300 bushes a year are needed for the hinge of a lift-up cassette tray, one at each end. At one end the bush is also a friction face that helps to hold the tray open.

Datum is the inner face of a 2.5 mm aluminium flange; distances count inward. The bush sits in a Ø7.5 hole there and carries a Ø6 steel pivot. The flange's bend, 2.5 mm inside radius, begins 6.5 mm from the hinge axis.

At the friction end, a flat stainless washer, Ø16, turns with the tray at 2.7 mm. Springs press it against the bush with 790 N, and this face should give about 1.1 N m, dry, at a friction of 0.2. Here a Ø2.5 pin, 6 mm from the axis, stands 2.1 mm out of the flange to stop the bush turning. A second washer lies flat on the flange's outer face. At the other end, the tray's rib starts at 3.5 mm and must float.

A leaning hand puts up to 150 N across one bush.

Bronze can run dry on steel, both round the pivot and against the washer, so one turned piece of phosphor bronze serves as bearing and brake.

The Ø7.53 stem presses into the flange. At 2.4 mm it ends 0.1 mm below the outer face, so the washer there lies flat. The bore is Ø6.03 and carries over 4.6 mm; 150 N / (6 x 4.6 mm) is 5.4 MPa. Pressing closes the bore inside the stem by about 0.02 mm, which would leave under 0.01 mm of play, so ream it back to Ø6.03 in the flange before the pivot goes in.

The collar is Ø16 and 2.7 mm thick, which leaves the floating end 0.8 mm. Its face is sunk by 0.5 mm inside Ø11, so only the outer ring rubs. That fixes the mean radius at 6.75 mm: 0.2 x 790 N x 6.75 mm = 1.1 N m, at about 8 MPa.

A 1.5 mm bevel on the back of the collar clears the flange's bend. An open notch, 2.53 mm wide, takes the pin, which ends 0.6 mm short of the rubbing face. The bush at the floating end has the notch too, so there is only one part to make.

CAD program (CadQuery, mm):

```python
"""Hinge bush. At the friction end its collar is a friction face, and a pin in the aluminium flange keeps it from turning."""

import cadquery as cq

EDGE_BREAK = 0.3
PIVOT_D = 6
PIVOT_PLAY = 0.03
BUSH_D, BUSH_L, BUSH_FLANGE_T, BUSH_BEVEL, BUSH_GRIP = 7.5, 2.4, 2.7, 1.5, 0.03
FRICTION_D = 16
FRICTION_BORE = 11
FRICTION_RELIEF = 0.5
KEY_PIN_R = 6
DOWEL_PLAY = 0.03
DOWEL_FLOAT = 0.5
SMALL_DOWEL_D = 2.5
KEY_NOTCH = -FRICTION_D / 2, DOWEL_FLOAT - KEY_PIN_R, SMALL_DOWEL_D + DOWEL_PLAY  # x of its mouth and inner centre, width


def key_notch(depth):
    mouth_x, turn_x, width = KEY_NOTCH
    return (
        cq.Workplane("XY")
        .center((mouth_x + turn_x) / 2, 0)
        .slot2D(turn_x - mouth_x + width, width)
        .extrude(depth)
    )


bush = (
    cq.Workplane("XY")
    .circle(FRICTION_D / 2)
    .extrude(BUSH_FLANGE_T)
    .faces("<Z")
    .edges()
    .chamfer(BUSH_BEVEL)  # clears the flange's bend
    .faces("<Z")
    .workplane()
    .circle((BUSH_D + BUSH_GRIP) / 2)
    .extrude(BUSH_L)
    .faces("<Z")
    .edges()
    .chamfer(EDGE_BREAK)
    .faces(">Z")
    .workplane()
    .cboreHole(PIVOT_D + PIVOT_PLAY, FRICTION_BORE, FRICTION_RELIEF)  # only the outer ring rubs
    .cut(key_notch(BUSH_FLANGE_T))
)

result = bush
```
